- Closes the front of an instrument column that stands right behind an open reagent tank.
- Datum: centre plane, frame underside, front face of the frame.
- Frame: 64.6 mm wide, front corners of 9.5 mm radius. It has M2 threads for countersunk screws in its sides, 14.6 mm back at heights 10 and 217 mm. M3 threads sit 26.6 mm back at heights 10 and 223 mm.
- Rear shell: its sides are 67 mm apart inside, start 22.6 mm back, and share the M3 screws.
- An arm moves through both sides, 26.1 to 28.6 mm back, between heights 22 and 204 mm.
- Sloping panel: falls 20° forward; its face is 221.9 mm high at the datum.
- The tank's lid passes 4.7 mm in front of the datum.
- Splashes of acid and solvent, wiped daily.
- 250 a year.

This face takes the splashes, so it is stainless steel and has no opening toward the tank. I laser-cut 1.2 mm sheet and fold it to a U, 67 mm wide outside, with 10 mm corner radii. It fits between frame and shell and stays over 3 mm clear of the lid.

Each side ends level with the shell's front edge, except for tabs at the bottom and top. These reach 8.5 mm under the shell and share its M3 screws. Between the tabs, from 19 to 208 mm, the way is free for the arm.

Four M2 countersunk screws hold the cover by itself, so it stays on when the shell is removed. Their countersinks go 0.8 mm deep, which leaves 0.4 mm of the sheet below the cone. The top edge follows the panel's slope as a 2 mm rim, and the cut outline is brushed back 0.3 mm.

The part in CadQuery (millimetres):

```python
"""Front cover.

x = 0 is the centre plane and z = 0 the frame's underside. y points to the rear, and the frame's front face lies at y = -29.6."""

import math
import cadquery as cq

CLEAR = {2: 2.4, 2.5: 2.7, 3: 3.4, 4: 4.5, 5: 5.5}
SLOTTED_SINK = 4
COLUMN_W = 70
COLUMN_H = 258
SLOPE = 20
REAR_Y, FRONT_Y, SEAM_Y = 64, -31, -7
SHELL_T = 1.5
COVER_T, COVER_R, COVER_TAB_Y = 1.2, 10, 1.5
EDGE_BREAK = 0.3  # brushed onto the cut edges of shell and cover
COVER_X = COLUMN_W / 2 - SHELL_T
ROOM_X = COVER_X - COVER_T
ROOM_FRONT = FRONT_Y + COVER_T
SLOT_Z = (19, 208)
CASE_SCREW_Y, CASE_SCREW_Z, CASE_HOLE = -3, (10, 223), 3.8
COVER_SCREW_Y, COVER_SCREW_Z = -15, (10, 217)
SIDES = (-1, 1)


def rim(y):
    """Height of the column's sloping top edge."""
    return COLUMN_H - (REAR_Y - y) * math.tan(math.radians(SLOPE))


# The sheet is bought with a fine rolled-in pattern, drawn smooth
bend_x, bend_y = COVER_X - COVER_R, FRONT_Y + COVER_R
cover = (
    cq.Workplane("XY")
    .moveTo(COVER_X, COVER_TAB_Y)
    .lineTo(COVER_X, bend_y)
    .tangentArcPoint((bend_x, FRONT_Y), relative=False)
    .lineTo(-bend_x, FRONT_Y)
    .tangentArcPoint((-COVER_X, bend_y), relative=False)
    .lineTo(-COVER_X, COVER_TAB_Y)
    .lineTo(-ROOM_X, COVER_TAB_Y)
    .lineTo(-ROOM_X, bend_y)
    .tangentArcPoint((-bend_x, ROOM_FRONT), relative=False)
    .lineTo(bend_x, ROOM_FRONT)
    .tangentArcPoint((ROOM_X, bend_y), relative=False)
    .lineTo(ROOM_X, COVER_TAB_Y)
    .close()
    .extrude(COLUMN_H)
)

# Sloping top
above = (
    cq.Workplane("YZ")
    .polyline([(2 * FRONT_Y, rim(2 * FRONT_Y)), (REAR_Y, COLUMN_H), (2 * FRONT_Y, 2 * COLUMN_H)])
    .close()
    .extrude(COLUMN_W, both=True)
)
cover = cover.cut(above)

# The side walls reach behind the seam only as tabs at the bottom and top
slot = (
    cq.Workplane("YZ")
    .center((SEAM_Y + REAR_Y) / 2, sum(SLOT_Z) / 2)
    .rect(REAR_Y - SEAM_Y, SLOT_Z[1] - SLOT_Z[0])
    .extrude(COLUMN_W, both=True)
    .edges("|X and <Y")
    .fillet(1)
)
cover = cover.cut(slot)

# The sheet's outline on both sides: longer than its thickness, shorter than the bend lines
cover = (
    cover.edges()
    .filter(lambda e: 1.1 * COVER_T < e.Length() < SLOT_Z[1])
    .chamfer(EDGE_BREAK)
)

case_holes = (
    cq.Workplane("YZ")
    .pushPoints([(CASE_SCREW_Y, z) for z in CASE_SCREW_Z])
    .circle(CASE_HOLE / 2)
    .extrude(COLUMN_W, both=True)
)
cover = cover.cut(case_holes)

for s in SIDES:
    side = cq.Plane(origin=(s * COVER_X, 0, 0), xDir=(0, 1, 0), normal=(s, 0, 0))
    cover = (
        cover.copyWorkplane(cq.Workplane(side))
        .pushPoints([(COVER_SCREW_Y, s * z) for z in COVER_SCREW_Z])
        .cskHole(CLEAR[2], SLOTTED_SINK, 90, depth=COVER_T)
    )

result = cover
```
